This pin joins a fork's ear to the bearing in the cross of a heavy universal joint. There are two to each fork.

Distances run outward along the pivot from the joint's centre:

- Taper bearing cone, bore 40 mm, from 37 to 58 mm. The pin must slide into it by hand.
- Shim ring, 40 × 50 × 1 mm, from 58 to 59 mm. The pin presses the cone inward through it, and so sets the preload.
- Ear from 60 to 85 mm, with a 50 mm bore and three M8 threads on a 35 mm radius in its outer face.
- Sideways load: 38.5 kN at the bearing's middle, 47.5 mm out, in an emergency stop.
- With its screw heads, the pin must stay within 115 mm of the joint's centre, where the opposite fork passes.
- It must come out again for service, with only its outer face in reach.
- 96 a year.

A short, heavily loaded pin with three faces that must run true is a turned part. Journal, shank and flange seat are cut in one chucking from 42CrMo4.

The journal is 39.97 mm, for a hand fit in the cone, and steps up to 49.97 mm at 59 mm out. That shoulder bears on the shim. Bending is worst there: 38.5 kN × 11.5 mm = 443 N m on a 40 mm section gives 70 MPa, low for this steel.

The flange is 88 mm across and 8 mm thick, with three 9 mm holes for the M8 screws. With 8 mm heads, its farthest point lies 109 mm from the joint's centre, inside the 115 allowed.

An M10 thread, 15 mm deep in the outer face, takes a puller. It ends well short of the loaded shoulder.

The model, in FreeCAD:

```python
"""Trunnion. It slides into the cone by hand, and its shoulder bears on it through the shim."""

import math
import FreeCAD as App
import Part
from FreeCAD import Vector

Z = Vector(0, 0, 1)
PITCH = {3: 0.5, 4: 0.7, 5: 0.8, 6: 1, 8: 1.25, 10: 1.5, 12: 1.75, 16: 2}
CLEAR = {3: 3.4, 4: 4.5, 5: 5.5, 6: 6.6, 8: 9, 10: 11, 12: 13.5, 16: 17.5}
LEAD_IN = 0.8  # chamfer on every spigot, seat and shaft end
YOKE_W = 170
TAPER_BORE = 40
TAPER_W = 21
SHIM_T = 1  # DIN 988
CROSS_SHOULDER = 37
TRUNNION_D, TRUNNION_FLANGE_D, TRUNNION_FLANGE_T, TRUNNION_BOLT_R, TRUNNION_BOLTS = 50, 88, 8, 35, 3


def circle(r, count, start=0):
    """Points on a bolt circle."""
    angles = [start + 360 * k / count for k in range(count)]
    return [(r * math.cos(math.radians(a)), r * math.sin(math.radians(a))) for a in angles]


def turned(half):
    """A piece revolved about z."""
    points = [Vector(r, 0, z) for r, z in half]
    face = Part.Face(Part.makePolygon(points + points[:1]))
    return face.revolve(Vector(0, 0, 0), Z, 360)


start = CROSS_SHOULDER + 0.5
shoulder = CROSS_SHOULDER + TAPER_W + SHIM_T
seat = YOKE_W / 2
top = seat + TRUNNION_FLANGE_T

spigot_r = (TAPER_BORE - 0.03) / 2
trunnion_r = (TRUNNION_D - 0.03) / 2
flange_r = TRUNNION_FLANGE_D / 2

outside = [
    (spigot_r - LEAD_IN, start),
    (spigot_r, start + LEAD_IN),
    (spigot_r, shoulder),
    (trunnion_r - LEAD_IN, shoulder),
    (trunnion_r, shoulder + LEAD_IN),
    (trunnion_r, seat),
    (flange_r - LEAD_IN, seat),
    (flange_r, seat + LEAD_IN),
    (flange_r, top - LEAD_IN),
    (flange_r - LEAD_IN, top),
]

# M10 for a puller, drilled 4 pitches past its thread
thread_d, thread_deep = 10, 15
core_d = thread_d - PITCH[thread_d]
core_deep = thread_deep + 4 * PITCH[thread_d]
inside = [
    (thread_d / 2, top),
    (thread_d / 2, top - thread_deep),
    (core_d / 2, top - thread_deep),
    (core_d / 2, top - core_deep),
    (0, top - core_deep - 0.3 * core_d),
    (0, start),
]

TRUNNION_SCREWS = circle(TRUNNION_BOLT_R, TRUNNION_BOLTS)
screw_holes = [
    Part.makeCylinder(CLEAR[8] / 2, TRUNNION_FLANGE_T + 2, Vector(x, y, seat - 1))
    for x, y in TRUNNION_SCREWS
]

result = turned(outside + inside).cut(screw_holes)
Part.show(result)
```
